Small robot, two wheels, one motor each: this gear sits on the motor's shaft and drives the wheel's gear one to one. Heights are from the motor's face.

The shaft is 3 mm, 2.5 mm over the flat, and ends at 4.5 mm; the flat begins at 1 mm with a shoulder. A steel plate covers the motor's face up to 0.8 mm, with a 4.1 mm hole round the shaft. Two screw heads stand on it, 3.2 mm across, up to 2.1 mm, 4.5 mm either side of the shaft. A housing wall lies at 4.85 mm.

The wheel's gear is acetal with 35 teeth, module 0.5, 20°, from 1.2 to 4.5 mm, its axis 17.6 mm away. Stall torque is 0.033 N·m, speed 123 rpm. Noise matters, since pets are about. We build 40,000 of these a year.

There are only 3.7 mm between the steel plate and the end of the shaft, and the screw heads take up part of that. So the gear is hollow toward the motor: a recess 13.2 mm across and 1.5 mm deep passes over the heads, which reach 6.1 mm from the axis. The teeth keep their full 3.3 mm of width outside it.

A hub, 5.4 mm across, comes down between the heads and stops on the shoulder of the shaft's flat. That sets the height without a gauge. The D-shaped bore is 2.96 mm, a light press, with a 0.2 mm chamfer to start it. If the gear creeps outward, the wall stops it after 0.35 mm.

Stall puts 0.033 / 0.00875 = 3.8 N on the teeth, about 6 MPa at their roots, so strength doesn't decide. PA6 does well because it runs quietly against acetal, and unlike plastics wear each other less.

CAD program (CadQuery, mm):

```python
"""Drive pinion. Hollow toward the motor, over the heads of its screws. The hub stops on the shoulder of the shaft's flat. The motor's face lies at z = 13.9, and its shaft points to +z."""

import math
import cadquery as cq


def cos(degrees):
    return math.cos(math.radians(degrees))


def tan(degrees):
    return math.tan(math.radians(degrees))


DRAFT = 0.6
DRIVE_MODULE = 0.5
DRIVE_TEETH = 35
DRIVE_GEAR_X = 15.1
DRIVE_GEAR_W = 3.3
MOTOR_X = 13.9
WEB_D = 13.2
N20_SHAFT = 3
N20_FLAT = 2.5


def teeth(plane, module, count, shift=0.0, backlash=0.15):
    """Involute spur teeth at 20 degrees, one tooth on +x."""
    pitch = module * count / 2
    base, tip, root = pitch * cos(20), pitch + module * (1 + shift), pitch - module * (1.25 - shift)
    roll = lambda r: math.tan(math.acos(min(base / r, 1))) - math.acos(min(base / r, 1))
    half = lambda r: (math.pi / 2 + 2 * shift * tan(20) - backlash / 2) / count + roll(pitch) - roll(r)
    start = max(base, root)
    middle = (2 * start + tip) / 3

    def at(r, side, k):
        angle = 2 * math.pi * k / count + side * half(r)
        return r * math.cos(angle), r * math.sin(angle)

    outline = plane.moveTo(*at(start, -1, 0))
    for k in range(count):
        if k > 0:
            outline = outline.lineTo(*at(start, -1, k))
        outline = (
            outline.threePointArc(at(middle, -1, k), at(tip, -1, k))
            .lineTo(*at(tip, 1, k))
            .threePointArc(at(middle, 1, k), at(start, 1, k))
        )
    return outline.close()


def d_bore(low, high):
    """The seat of an N20 shaft, its flat toward +y."""
    r, flat = (N20_SHAFT - 0.04) / 2, N20_FLAT - N20_SHAFT / 2
    x = math.sqrt(r**2 - flat**2)
    return (
        cq.Workplane("XY", origin=(0, 0, low))
        .moveTo(-x, flat)
        .threePointArc((0, -r), (x, flat))
        .close()
        .extrude(high - low)
    )


gear = teeth(cq.Workplane("XY", origin=(0, 0, DRIVE_GEAR_X)), DRIVE_MODULE, DRIVE_TEETH).extrude(DRIVE_GEAR_W)
hollow = (
    cq.Workplane("XY", origin=(0, 0, DRIVE_GEAR_X))
    .circle(WEB_D / 2 + 1.5 * tan(DRAFT))
    .extrude(1.5, taper=DRAFT)
)
hub = (
    cq.Workplane("XY", origin=(0, 0, MOTOR_X + 1))
    .circle(5.4 / 2)
    .extrude(DRIVE_GEAR_X + 1.5 - (MOTOR_X + 1), taper=-DRAFT)
)

pinion = gear.cut(hollow).union(hub).cut(d_bore(MOTOR_X, DRIVE_GEAR_X + DRIVE_GEAR_W + 1))

# the mouth of the bore
mouth = cq.selectors.BoxSelector((-2, -2, MOTOR_X), (2, 2, DRIVE_GEAR_X), boundingbox=True)
result = pinion.faces("<Z").edges(mouth).chamfer(0.2)
```
